- Shoulder cover, left half, for a robot with a screen on its chest. It hides the screen's back, runs over the shoulders and down the back.
- Datum: neck axis and floor, in mm. Screen centre at x 196, z 967, leaning back 17.5°.
- Front: a 6 mm bezel, 302 wide. Below, a separate chin starts 248 down the screen; its seam runs back and down at 36.5° to the screen's normal.
- Top: a 175 round spigot on the neck axis.
- Back, on the middle plane: round switch housings, 48 at z 1090 and 24 at z 1156; an M4 screw 38 to the side at z 1090.
- Side: bonded blocks hold it to the screen's bracket.
- An opening through the torso, z 604 to 988, must stay visible from the side.
- A mirrored right half joins it on the middle plane.
- 50 a year; leaned on and wiped.

The cover wraps sides, top and back. In one piece it would be a draw more than 400 mm deep and only 302 mm wide, and its walls would come out thin. Split down the middle, each half is about 150 mm deep and comes off sideways. Crown and back meet the seam at 1.5 degrees for release. It is 3 mm ABS, vacuum formed and trimmed on a router. The draw stretches the sheet to about twice its area, so it starts about 6 mm thick.

The sides taper 9.6 degrees toward the back, so the cover looks slimmer than its 302 mm bezel. An arch cut into the side starts 127 mm behind the glass and rises to z 1037. That keeps the torso's opening in view and leaves the back hanging to about z 736.

The neck hole is 176 mm for the 175 spigot, so the spigot centres both halves. The switch holes are 49 and 25 mm, half a millimetre clear all round, and the M4 screw gets 4.5. The front edge begins 0.15 mm behind the bezel's back, which hides the trimmed rim.

With the back screws alone, the seam would be free for 354 mm, from z 1090 to 736, and a lean on the back would push one edge in past the other. So this half has a 3 mm ABS strip, 30 wide, bonded behind the seam from z 1050 to 750 and reaching 15 past the middle. It is bent warm to the back's curve, and past the middle it follows the right half, 0.1 mm clear. The right half is screwed to it at z 920 and 770, with M4 x 10 screws into nuts bonded behind the strip, so the seam's screws are at most 170 mm apart.

The right half is therefore not quite a mirror image. Its designer is asked for two 4.5 mm holes, 7.5 from the middle at z 920 and 770, and for no strip.

The model, in CadQuery:

```python
"""Saddle left. The finished solid's origin is the screen's centre: x to the robot's left, y up the screen, z forward out of the glass."""

from math import cos, hypot, radians, sin, sqrt, tan
import cadquery as cq

RING_Z = 1204
WALL = 3
SEAM = 0.15
LEAN = 17.5
FACE = cq.Plane((196, 0, 967), (0, 1, 0), (cos(radians(LEAN)), 0, sin(radians(LEAN))))  # at the screen's centre
BEZEL_T = 6
BEZEL_HALF = 152
BEZEL_FOOT = -307
SIDE_TAPER, CHIN_SLOPE, CHIN_DRAFT, CHIN_R = 9.6, 36.5, 2, 54
CHIN_SEAM = -248
CROWN_Z, CROWN_R, CROWN_FALL, CROWN_EDGE = 1194, 860, 3.5, 11
BACK_X, BACK_LEAN, BACK_R, BACK_EDGE = -110, 9, 160, 36
SEAM_DRAFT = 1.5  # the crown and the back meet the middle seam at this angle
ARCH_DEPTH, ARCH_R = 127, (20, 34, 44)
ARCH_TAIL, ARCH_REAR, ARCH_TOP = (-140, 736), (-68, 1020), 1037
STOP_Z = 1090
STOP_D = 48
STOP_SCREW_Y = 38
RELEASE_Z, RELEASE_D = 1156, 24  # the key switch that lifts the brakes
NECK_HOLE_R = 88
LAP_W, LAP_Z, LAP_SCREWS = 30, (750, 1050), (920, 770)  # the strip behind the back's seam: width, ends, and heights of its screws
UP = (0, 0, 1)
BEHIND = (-1, 0, 0)
TO_FACE = cq.Location(FACE).inverse


def facing(point, way=UP):
    """A place whose z points that way."""
    return cq.Plane(point, normal=way)


def bore(diameter, depth, place, above=0):
    """A hole's cutter, down from so far above the place."""
    return cq.Workplane(place).workplane(offset=above).circle(diameter / 2).extrude(-depth)


def seat(y, z):
    """A place on the saddle's back, with z along the surface's normal."""
    lean = radians(BACK_LEAN)
    across = y + BACK_R * sin(radians(SEAM_DRAFT))
    along = sqrt(BACK_R**2 - across**2)
    x = BACK_X + (BACK_R - along) / cos(lean) - (CROWN_Z - z) * tan(lean)
    return facing((x, y, z), (-along * cos(lean), across, along * sin(lean)))


def flipped(place):
    """The same place on the robot's other side."""
    (x, y, z), (i, j, k) = place.origin.toTuple(), place.zDir.toTuple()
    return facing((x, -y, z), (i, -j, k))


def on_face(up, depth):
    """x and z of a point given along and behind the screen."""
    point = FACE.toWorldCoords((0, up, -depth))
    return point.x, point.z


def up_at(z, depth):
    """How far along the screen a height lies, at that depth behind it."""
    return (z - on_face(0, depth)[1]) / cos(radians(LEAN))


def saddle_form(inset=0.0, front=0.0, past=0.0):
    """The saddle cover's left half as a solid, from front ahead of the screen to its back, and so far past the middle."""
    taper, slope, draft = (tan(radians(a)) for a in (SIDE_TAPER, CHIN_SLOPE, CHIN_DRAFT))
    half, foot = BEZEL_HALF + front * taper - inset * hypot(1, taper), BEZEL_FOOT + front * slope + inset * hypot(1, slope)
    run = FACE.toWorldCoords((-taper, -slope - taper * draft, -1)) - FACE.origin
    shift = sin(radians(SEAM_DRAFT))

    # the chin's corner is an arc between these distances from the sharp corner
    corner = foot + half * draft
    reach = (CHIN_R - inset) * tan(radians(45 - CHIN_DRAFT / 2))
    outline = (
        cq.Workplane(FACE)
        .workplane(offset=front)
        .moveTo(-100, foot - 100 * draft)
        .lineTo(half - reach * cos(radians(CHIN_DRAFT)), corner - reach * sin(radians(CHIN_DRAFT)))
        .tangentArcPoint((half, corner + reach), relative=False)
        .lineTo(half, 900)
        .lineTo(-100, 900)
        .close()
    )
    body = cq.Workplane(obj=cq.Solid.extrudeLinear(outline.val(), [], run.normalized() * 700))

    fall = radians(CROWN_FALL)
    crown_axis = cq.Plane(
        (CROWN_R * sin(fall), -CROWN_R * shift, CROWN_Z - CROWN_R * cos(fall)),
        (0, 1, 0),
        (cos(fall), 0, sin(fall)),
    )
    crown = cq.Workplane(crown_axis).circle(CROWN_R - inset).extrude(450, both=True)

    lean = radians(BACK_LEAN)
    back_plane = cq.Plane((BACK_X, 0, CROWN_Z), (cos(lean), 0, -sin(lean)), (sin(lean), 0, cos(lean)))
    radius, middle = BACK_R - inset, -BACK_R * shift
    back = (
        cq.Workplane(back_plane)
        .moveTo(BACK_R + 500, middle + radius)
        .lineTo(BACK_R, middle + radius)
        .threePointArc((BACK_R - radius, middle), (BACK_R, middle - radius))
        .lineTo(BACK_R + 500, middle - radius)
        .close()
        .extrude(1000, both=True)
    )

    left = cq.Workplane(origin=(0, -past, 0)).box(4000, 1000, 4000, centered=(True, False, True))
    return (
        body.intersect(crown)
        .intersect(back)
        .intersect(left)
        .edges()
        .filter(lambda e: e.Length() > 400 and e.Center().x < -100 and e.Center().y > 20)
        .fillet(BACK_EDGE - inset)
        .faces(">Z")
        .edges()
        .filter(lambda e: e.Center().x < 100 and e.Center().y > 1)
        .fillet(CROWN_EDGE - inset)
    )


def arch_form():
    """What the arch takes out of the saddle."""
    top = on_face(up_at(ARCH_TOP, ARCH_DEPTH), ARCH_DEPTH)
    points = [(-400, ARCH_TAIL[1]), ARCH_TAIL, ARCH_REAR, top, on_face(-900, ARCH_DEPTH), (-400, 50)]
    form = cq.Workplane("XZ").polyline(points).close().extrude(200, both=True)
    for (x, z), radius in zip((ARCH_TAIL, ARCH_REAR, top), ARCH_R):
        form = form.edges(cq.selectors.NearestToPointSelector((x, 0, z))).fillet(radius)
    return form


def chin_form():
    """All that lies below the chin's seam."""
    slope = tan(radians(CHIN_SLOPE))
    return (
        cq.Workplane(cq.Plane(FACE.origin, FACE.yDir, FACE.xDir))
        .polyline([(-600, 40), (-600, -200), (CHIN_SEAM - 200 * slope, -200), (CHIN_SEAM + 40 * slope, 40)])
        .close()
        .extrude(200, both=True)
    )


def seam_lap():
    """The strip bonded behind the back's seam. The right half lies on it and is screwed to two nuts behind it."""
    inside = saddle_form(2 * WALL, 1)
    form = (
        saddle_form(WALL / 2, 0, -SEAM)
        .union(saddle_form(WALL + 0.1, 0, 1).mirror("XZ"))  # joined to this half's wall, clear of the other's
        .cut(inside)
        .cut(inside.mirror("XZ"))
        .intersect(cq.Workplane(origin=(-150, 0, sum(LAP_Z) / 2)).box(100, LAP_W, LAP_Z[1] - LAP_Z[0]))
    )
    for z in LAP_SCREWS:
        form = form.cut(bore(4.5, 3 * WALL, flipped(seat(LAP_W / 4, z))))
    return form


def make_saddle_left():
    part = (
        saddle_form(0, -BEZEL_T - SEAM, -SEAM)  # two halves, to leave the forming tool
        .cut(saddle_form(WALL, 1, 1))
        .cut(arch_form())
        .cut(chin_form())
        .cut(bore(2 * NECK_HOLE_R + 0.01, 40, facing((0, 0, RING_Z + 10))))
        .cut(bore(STOP_D + 1, 50, facing((-150, 0, STOP_Z), BEHIND)))
        .cut(bore(RELEASE_D + 1, 40, facing((-140, 0, RELEASE_Z), BEHIND)))
        .cut(bore(4.5, 3 * WALL, seat(STOP_SCREW_Y, STOP_Z), above=WALL))  # the left screw beside the stop button
        .union(seam_lap())  # bonded in after trimming
    )
    return cq.Workplane(obj=part.val().moved(TO_FACE))


result = make_saddle_left()
```
